Behind the lift screw of a wafer robot, something must tie the column's base to its top ring and give the sheet cover a firm back.

Datum: column axis, z = 0 on the base plate's top.

- The base plate below and the ring at z 578 each offer two M6 clearance holes at x −131, y ±15.
- The cover's inside is a cylinder of 142 mm radius. Its M4 screws enter radially at y 0, z 139, 209 and 355.
- The lift's nut housing, 80 mm wide, sweeps past as far out as x −122.
- The lift screw's support unit, 52 mm square, stands still and reaches x −124 from z 67 to 82; its pedestal below reaches x −123.

When the lift hits its upper buffers, 4 kN pushes the ring up at x −98. The other uprights stand around x 0, so this one takes 98/131 of it, 3 kN in tension. Clean-room air; 200 a year.

Between the support unit at x −124 and the cover there is little depth, so I use a flat bar, 50 × 12 mm, from x −125 to −137. It clears the nut housing by 3 mm and the support unit by 1 mm, so it can't grow thicker inward.

A 50 mm wide bar can't touch the cover: at that width its corners would reach 142 mm radius before its middle did. A central rib, 8 mm wide and about 5 mm high, goes the rest of the way to x −141.94 and backs the sheet. The three M4 threads enter there, 10 mm deep, with 2 mm of metal each side.

Tension is mild: 3,000 N over 600 mm² is 5 MPa. The ends carry two M6 threads each, 13 mm deep, loaded with 1.5 kN apiece.

It is milled from 6061 bar with the rib up, then the ends are drilled in a jig, which keeps both pairs of threads in line.

The model, in build123d:

```python
"""Rear upright."""

import math
from build123d import *

def grid(xs, ys):
    return [(x, y) for x in xs for y in ys]


def both(size, middle=0):
    return middle - size, middle + size


PITCH = {2: 0.4, 3: 0.5, 4: 0.7, 5: 0.8, 6: 1, 8: 1.25}
TAP_DRILL = {2: 1.6, 3: 2.5, 4: 3.3, 5: 4.2, 6: 5, 8: 6.8}
BASE_T = 12
FRAME_TOP = 590
UPRIGHT_H = FRAME_TOP - BASE_T
SPINE_X, SPINE_W, SPINE_RIB, SPINE_SCREWS = (-137, -125), 50, 8, grid((-131,), both(15))
LOWER_R = 142
LOWER_SCREWS = (221, 367)
KEYHOLE_Z = 151
WAYS = {"+X": (1, 0, 0), "-X": (-1, 0, 0), "+Y": (0, 1, 0), "-Y": (0, -1, 0), "+Z": (0, 0, 1), "-Z": (0, 0, -1)}
HANGING = (Align.CENTER, Align.CENTER, Align.MAX)


def spots(way, points, level=0):
    """Places on the face at that level which looks that way; a point gives the two other coordinates."""
    k = "XYZ".index(way[1])
    return [Plane((*p[:k], level, *p[k:]), (0, 1, 0) if k == 0 else (1, 0, 0), WAYS[way]).location for p in points]


def slab(xs, ys, zs, mode=Mode.ADD):
    with Locations((min(xs), min(ys), min(zs))):
        Box(*(abs(b - a) for a, b in (xs, ys, zs)), align=Align.MIN, mode=mode)


def drilled(places, diameter, depth):
    with Locations(*places):
        Cylinder(diameter / 2, depth, align=HANGING, mode=Mode.SUBTRACT)


def tapped(places, m, depth):
    """A blind thread, drilled three pitches deeper."""
    drilled(places, m, depth)
    drilled(places, TAP_DRILL[m], depth + 3 * PITCH[m])


crest = -round(math.sqrt(LOWER_R**2 - (SPINE_RIB / 2) ** 2), 2)
with BuildPart() as upright:
    slab(SPINE_X, both(SPINE_W / 2), (0, UPRIGHT_H))
    slab((crest, SPINE_X[0]), both(SPINE_RIB / 2), (0, UPRIGHT_H))
    tapped(spots("-X", [(0, z - BASE_T) for z in (KEYHOLE_Z, *LOWER_SCREWS)], crest), 4, 10)
    tapped(spots("-Z", SPINE_SCREWS) + spots("+Z", SPINE_SCREWS, UPRIGHT_H), 6, 13)

result = upright.part
```
